Each side of a welding robot's wrist has a drive pocket closed by a cast cover. The joint between them must keep out dust and splashes to IP54. Datum: the wrist's bending axis; x runs backward, y across.

- The joint faces are flat and machined. Their outline runs from x −57 to 127 and y ±57 mm, with 48 mm corners.
- The pocket opens from x −41 to 117 and y ±41 mm, with 36 mm corners.
- The cover's own hollow ends at about x 113 mm.
- M4 screws pass through at x −11 and 69, y ±50; at x −51, y 0; and at x 121.5, y 0.
- Grease mist inside, spatter outside.
- The cover comes off for service and goes back on.
- Two per robot, 800 a year.

Grease on one side decides the rubber: nitrile. A flat ring, cut on a steel-rule die from 1 mm strip, suits two machined faces and 800 pieces a year. It is meant to be squeezed to 0.8 mm.

The outline follows the joint. The window runs from x −42 to 115 and y ±42 mm, so along most of its edge it stands 1 mm back from the pocket and can't hang into the drive.

The exception is the rear end, where the screw lies at x 121.5. A window that followed the pocket to 117 would leave only 2.25 mm of rubber beside the 4.5 mm hole. Stopping it at 115 leaves 4.25 mm, which is less likely to tear when the cover comes off, and the cover's face still backs it there. The seal itself gets no wider: the pocket is open up to 117, so only the 2.25 mm next to the hole is squeezed between both faces. Right beside a screw, that is enough against dust and splashes. The shape is the same either way up, so it fits both sides of the wrist.

The model, in FreeCAD:

```python
"""Wrist gasket."""

from math import sqrt

import FreeCAD as App
import Part
from FreeCAD import Vector

GASKET_THICK = 1
CLEAR = {3: 3.4, 4: 4.5, 5: 5.5, 6: 6.6, 8: 9, 10: 11, 14: 15.5}


def grid(us, vs):
    return [(u, v) for u in us for v in vs]


def both(size):
    return -size, size


def span(u0, u1, v0, v1, r):
    """A rectangular face with rounded corners."""
    m = r * (1 - sqrt(0.5))
    edges = [
        Part.LineSegment(Vector(u0 + r, v0, 0), Vector(u1 - r, v0, 0)),
        Part.Arc(Vector(u1 - r, v0, 0), Vector(u1 - m, v0 + m, 0), Vector(u1, v0 + r, 0)),
        Part.LineSegment(Vector(u1, v0 + r, 0), Vector(u1, v1 - r, 0)),
        Part.Arc(Vector(u1, v1 - r, 0), Vector(u1 - m, v1 - m, 0), Vector(u1 - r, v1, 0)),
        Part.LineSegment(Vector(u1 - r, v1, 0), Vector(u0 + r, v1, 0)),
        Part.Arc(Vector(u0 + r, v1, 0), Vector(u0 + m, v1 - m, 0), Vector(u0, v1 - r, 0)),
        Part.LineSegment(Vector(u0, v1 - r, 0), Vector(u0, v0 + r, 0)),
        Part.Arc(Vector(u0, v0 + r, 0), Vector(u0 + m, v0 + m, 0), Vector(u0 + r, v0, 0)),
    ]
    return Part.Face(Part.Wire([edge.toShape() for edge in edges]))


def plate(outline, thickness, openings=()):
    """A flat piece. An opening is an outline, or (diameter, places) for round ones."""
    piece = outline.extrude(Vector(0, 0, thickness))
    for opening in openings:
        if isinstance(opening, tuple):
            d, places = opening
            for u, v in places:
                piece = piece.cut(Part.makeCylinder(d / 2, thickness, Vector(u, v, 0)))
        else:
            piece = piece.cut(opening.extrude(Vector(0, 0, thickness)))
    return piece


WRIST_OUTLINE = span(-57, 127, -57, 57, 48)
COVER_SCREWS = grid((-11, 69), both(50)) + [(-51, 0), (121.5, 0)]
WRIST_GASKET = (WRIST_OUTLINE, GASKET_THICK, [span(-42, 115, -42, 42, 36), (CLEAR[4], COVER_SCREWS)])

result = plate(*WRIST_GASKET)
Part.show(result)
```
